A field robot's two side frames are tied together by beams over the crop. This is one of them, and tools hang from it.

- Fit between two flat rail faces 1,050 mm apart.
- Two such beams share the rails' 80 mm height, one on the other, so each has 40 mm. Front to back there is room for 80 mm.
- Take brackets with M8 screws, measured from each end: underneath at 29 and 60 mm, and on the outer side at 60 mm, all in the middle of the face.
- Carry 20 kg hung at mid-span from one beam alone, with less than 3 mm of sag. Tools must be movable along it.
- Bear 209 N m at each end when the robot turns on the spot.
- 40 a year, for outdoor use.

Tools that move along the beam call for a continuous slot, so I use 40 x 40 T-slot profile in 6063, sawn to 1,050 mm. It has a slot in the middle of all four faces. The brackets find theirs underneath and at the side, and the beam has no wrong way up.

To be safe I count only the top and bottom skins, 31.8 x 1.6 mm each: 2 x 31.8 x 1.6 x 19.2² = 37,500 mm⁴. With freely supported ends, 196 N at mid-span then gives 1.8 mm of sag and 27 MPa.

The turning load governs strength. 209 N m on the same section is 111 MPa at the ends, where the tool's own bending is small. That suits 6063-T6, so I don't need the heavy series or a deeper beam.

CAD program (CadQuery, mm):

```python
"""Cross beam."""

import cadquery as cq

PITCH = 40  # 40 series, slot 8
SLOT_8 = dict(mouth=8.2, lip=4.5, wide=21.6, upright=6.9, floor=9.4, deep=13, core=6.8, corner=2.5)
SKIN, CORNER_VOID, LIP_NOSE = 1.6, 6, 7  # the light series: its lips are hollowed behind a nose
BEAM_L = 1050

face = PITCH / 2
mouth, wide, under = SLOT_8["mouth"] / 2, SLOT_8["wide"] / 2, face - SLOT_8["lip"]
flank = [
    (mouth, face + 1),
    (mouth, under),
    (LIP_NOSE, under),
    (LIP_NOSE, face - SKIN),
    (wide, face - SKIN),
    (wide, face - SLOT_8["upright"]),
    (SLOT_8["floor"] / 2, face - SLOT_8["deep"]),
]
groove = (
    cq.Workplane("XY")
    .polyline(flank[::-1] + [(-x, y) for x, y in flank])
    .close()
    .extrude(BEAM_L)
)

void_pitch = PITCH - 2 * SKIN - CORNER_VOID
corner_voids = (
    cq.Workplane("XY")
    .rarray(void_pitch, void_pitch, 2, 2)
    .rect(CORNER_VOID, CORNER_VOID)
    .extrude(BEAM_L)
    .edges("|Z")
    .fillet(1)
)

bar = (
    cq.Workplane("XY")
    .box(PITCH, PITCH, BEAM_L, centered=(True, True, False))
    .edges("|Z")
    .fillet(SLOT_8["corner"])
    .faces(">Z")
    .workplane(origin=(0, 0, BEAM_L))
    .hole(SLOT_8["core"])
    .cut(corner_voids)
)
for turn in (0, 90, 180, 270):
    bar = bar.cut(groove.rotate((0, 0, 0), (0, 0, 1), turn))

result = bar
```
